On the rear end of a motor shaft we need a small gear that also carries the angle sensor's magnet. Heights count from the magnet's outer face toward the motor.

The shaft's tail is 3.01 mm thick and reaches from its shoulder at 5.1 to its tip at 2.1. The magnet is a 4 × 1.5 mm disc, magnetised across, and must sit true to the axis and face the sensor. An acetal wheel of 27 teeth, module 0.4, 20 degrees, stands 10.2 mm to the side at heights 0 to 1.3. It must turn eight times for nine turns of the shaft.

From 1.9 on, the gear runs inside an 11 mm bore. It turns at up to 3,360 rpm, dry, and carries almost no load. Anything near the magnet must leave its field alone. Quantity: 1,500 a year.

Nine turns to eight against a 27-tooth wheel needs 24 teeth, 10.4 mm over the tips. I choose phosphor bronze: it doesn't disturb the magnet's field, and it runs dry against acetal. It is turned from bar, reamed and hobbed.

The teeth are 1.6 mm wide and cover the wheel's 1.3 mm with some to spare. Each is thinned by 0.04 mm so that the mesh never binds; the load is too small for play to matter.

Behind the teeth a 6 mm hub runs on to 5.1 mm, where it meets the shaft's shoulder. It surrounds the full 3 mm of the tail, with a wall of 1.5 mm, and a chamfer starts the press fit. In the other end a pocket, 4.1 mm across and 1.5 mm deep, takes the magnet flush and leaves a thin film for glue.

The model, in FreeCAD:

```python
"""Encoder pinion."""

import math
import FreeCAD as App
import Part
from FreeCAD import Vector

LEAD_IN = 0.3
ROTOR_BEARING = (5, 13, 4)  # 695-2RS
MODULE, PRESSURE_ANGLE = 0.4, 20
THINNING = 0.01
TAIL_D = 3
TAIL_L = 3
REAR_JOURNAL_L = 5.4
POCKET_TOP = 7.4
Z_REAR_BEARING = 12
ENCODER_PINION_Z = 24
ENCODER_W = 1.6
ENCODER_THINNING = 0.04
ENCODER_HUB_D = 6
ENCODER_CLEAR = 0.3
ENCODER_MAGNET = (4, 1.5)
ENCODER_POCKET_D = 4.1
Z_SHAFT = Z_REAR_BEARING + ROTOR_BEARING[2] - REAR_JOURNAL_L - TAIL_L
Z_ENCODER = POCKET_TOP - ENCODER_CLEAR - ENCODER_W
ENCODER_PINION_L = Z_SHAFT + TAIL_L - Z_ENCODER


def tip_d(teeth, shift=0):
    return MODULE * (teeth + 2 + 2 * shift)


def polar(radius, angle):
    return Vector(radius * math.cos(math.radians(angle)), radius * math.sin(math.radians(angle)), 0)


def tooth_flank(teeth, inner_d, outer_d, thinning, shift, points=5):
    """Radius and half angle of a tooth along its involute, from inside to outside."""
    alpha = math.radians(PRESSURE_ANGLE)
    base = MODULE * teeth / 2 * math.cos(alpha)
    at_base = (math.pi / 2 + 2 * shift * math.tan(alpha) - thinning / MODULE) / teeth + math.tan(alpha) - alpha
    first, last = (math.sqrt(max((d / 2 / base) ** 2 - 1, 0.01)) for d in (inner_d, outer_d))
    rolls = [first + (last - first) * k / (points - 1) for k in range(points)]
    return [(base * math.hypot(1, roll), math.degrees(at_base - roll + math.atan(roll))) for roll in rolls]


def toothed(teeth, thinning=THINNING, shift=0, root_d=None, outer_d=None):
    """A spur gear's outline with a tooth on +x; with the diameters given, the room inside a ring gear."""
    root_d, pitch = root_d or MODULE * (teeth - 2.5 + 2 * shift), 360 / teeth
    flank = tooth_flank(teeth, root_d, outer_d or tip_d(teeth, shift), thinning, shift)
    (foot_r, foot), (tip_r, tip) = flank[0], flank[-1]
    edges = []
    for angle in (k * pitch for k in range(teeth)):
        for side in (-1, 1):
            curve = Part.BSplineCurve()
            curve.interpolate([polar(r, angle + side * half) for r, half in flank])
            edges.append(curve.toShape())
            if foot_r > root_d / 2 + 0.001:
                line = Part.LineSegment(polar(root_d / 2, angle + side * foot), polar(foot_r, angle + side * foot))
                edges.append(line.toShape())
        edges.append(Part.Arc(polar(tip_r, angle - tip), polar(tip_r, angle), polar(tip_r, angle + tip)).toShape())
        edges.append(
            Part.Arc(
                polar(root_d / 2, angle + foot),
                polar(root_d / 2, angle + pitch / 2),
                polar(root_d / 2, angle + pitch - foot),
            ).toShape()
        )
    return Part.Face(Part.Wire(Part.sortEdges(edges)[0]))


pinion = toothed(ENCODER_PINION_Z, ENCODER_THINNING).extrude(Vector(0, 0, ENCODER_W))
pinion = pinion.fuse(Part.makeCylinder(ENCODER_HUB_D / 2, ENCODER_PINION_L)).removeSplitter()
pinion = pinion.cut(Part.makeCylinder(ENCODER_POCKET_D / 2, ENCODER_MAGNET[1]))
pinion = pinion.cut(Part.makeCylinder(TAIL_D / 2, ENCODER_PINION_L))
pinion = pinion.cut(
    Part.makeCone(TAIL_D / 2, TAIL_D / 2 + LEAD_IN, LEAD_IN, Vector(0, 0, ENCODER_PINION_L - LEAD_IN))
)

result = pinion
Part.show(result)
```
